An indoor robot of 0.38 kg runs and turns on the spot on two of these tracks, on hard floors and ramps of 15°. Each runs round two driven wheels on fixed axes 90 mm apart, with no tensioner; a wheel has two drums of 10.1 mm radius and 6.1 mm width, a groove 7.2 mm wide between them down to a 7 mm neck, and ten cross ribs, 1.1 mm wide, that reach 11.4 mm radius. The chassis' side is 11 mm inboard of the wheel's middle, its underside lies 8.8 mm below the axes and must clear 4 mm cables, and a plate passes 19.2 mm above the axes; 2,000 tracks are needed a year.

Since the axes are fixed, the track must hold itself on by its own stretch. I mould it as an endless loop in natural rubber of 70 Shore A, 250.7 mm along the band's middle. On the wheels it is about 255.1 mm, 1.75 % longer, and the 20 × 1.3 mm band pulls with about 3 N.

Thirty-four stations then lie 7.5 mm apart, to match ten ribs a turn. Each has a 1.1 mm drive tooth, a 6.6 mm wide lug that runs in the groove with 0.3 mm either side, and a cleat outside.

The cleats are 2.3 mm high in the middle and 1.1 mm at the edges. This crown lets the mould part along the middle and release both ways. Even at its moulded radius, the loop keeps the underside 14.2 − 8.8 = 5.4 mm off the floor. At 20 mm wide, it passes the chassis with 1 mm to spare.

The model, in build123d:

```python
"""Track. Endless band with crowned cleats outside, drive teeth and guide lugs inside.

Drawn as moulded, lying on its side: the wheels' axes run along z at x = -45 and 45, y is up on the robot, and z = 0 is the middle of the band's width.
"""

import math
from build123d import *

WHEELBASE = 90
TRACK_W = 20
TRACK_R, BAND = 10.6, 1.3  # inner radius at the wheels, thickness of the band
CLEATS, CLEAT_W, CLEAT_EDGE, CLEAT_CROWN = 34, 3, 1.1, 2.3
TOOTH_W, TOOTH_H = 1.4, 1.1
LUG_W, LUG_H, LUG_T = 6.6, 3.2, 2.2
WHEEL_RIBS = 10


def track_stations():
    """A place on the band's inner face for each cleat, evenly spaced along the band's middle; its X points outward."""
    middle = TRACK_R + BAND / 2
    bend = math.pi * middle
    pitch, places = 2 * (bend + WHEELBASE) / CLEATS, []
    for turn in (0, 180):
        half = Rot(0, 0, turn) * Pos(WHEELBASE / 2, 0)
        for k in range(CLEATS // 2):
            along = (bend - (WHEEL_RIBS // 2) * pitch) / 2 + k * pitch
            if 0 <= along <= bend:
                places.append(half * Rot(0, 0, math.degrees(along / middle) - 90) * Pos(TRACK_R, 0))
            elif along < 0:
                places.append(half * Pos(along, -TRACK_R) * Rot(0, 0, -90))
            else:
                places.append(half * Pos(bend - along, TRACK_R) * Rot(0, 0, 90))
    return places


half, sunk = TRACK_W / 2, BAND / 2
with BuildPart() as link:
    with BuildSketch(Plane.XZ):
        with BuildLine():
            ThreePointArc((BAND + CLEAT_EDGE, -half), (BAND + CLEAT_CROWN, 0), (BAND + CLEAT_EDGE, half))
            Polyline((BAND + CLEAT_EDGE, half), (sunk, half), (sunk, -half), (BAND + CLEAT_EDGE, -half))
        make_face()
    extrude(amount=CLEAT_W / 2, both=True)
    with Locations((sunk, 0)):
        Box(sunk + TOOTH_H, TOOTH_W, TRACK_W, align=(Align.MAX, Align.CENTER, Align.CENTER))
    with BuildSketch(Plane.XZ):
        with BuildLine():
            ThreePointArc((0.1, -LUG_W / 2), (-LUG_H, 0), (0.1, LUG_W / 2))
            Polyline((0.1, LUG_W / 2), (sunk, LUG_W / 2), (sunk, -LUG_W / 2), (0.1, -LUG_W / 2))
        make_face()
    extrude(amount=LUG_T / 2, both=True)
with BuildPart() as track:
    with BuildSketch():
        SlotCenterToCenter(WHEELBASE, 2 * (TRACK_R + BAND))
        SlotCenterToCenter(WHEELBASE, 2 * TRACK_R, mode=Mode.SUBTRACT)
    extrude(amount=half, both=True)
    with Locations(*track_stations()):
        add(link.part)

result = track.part
```
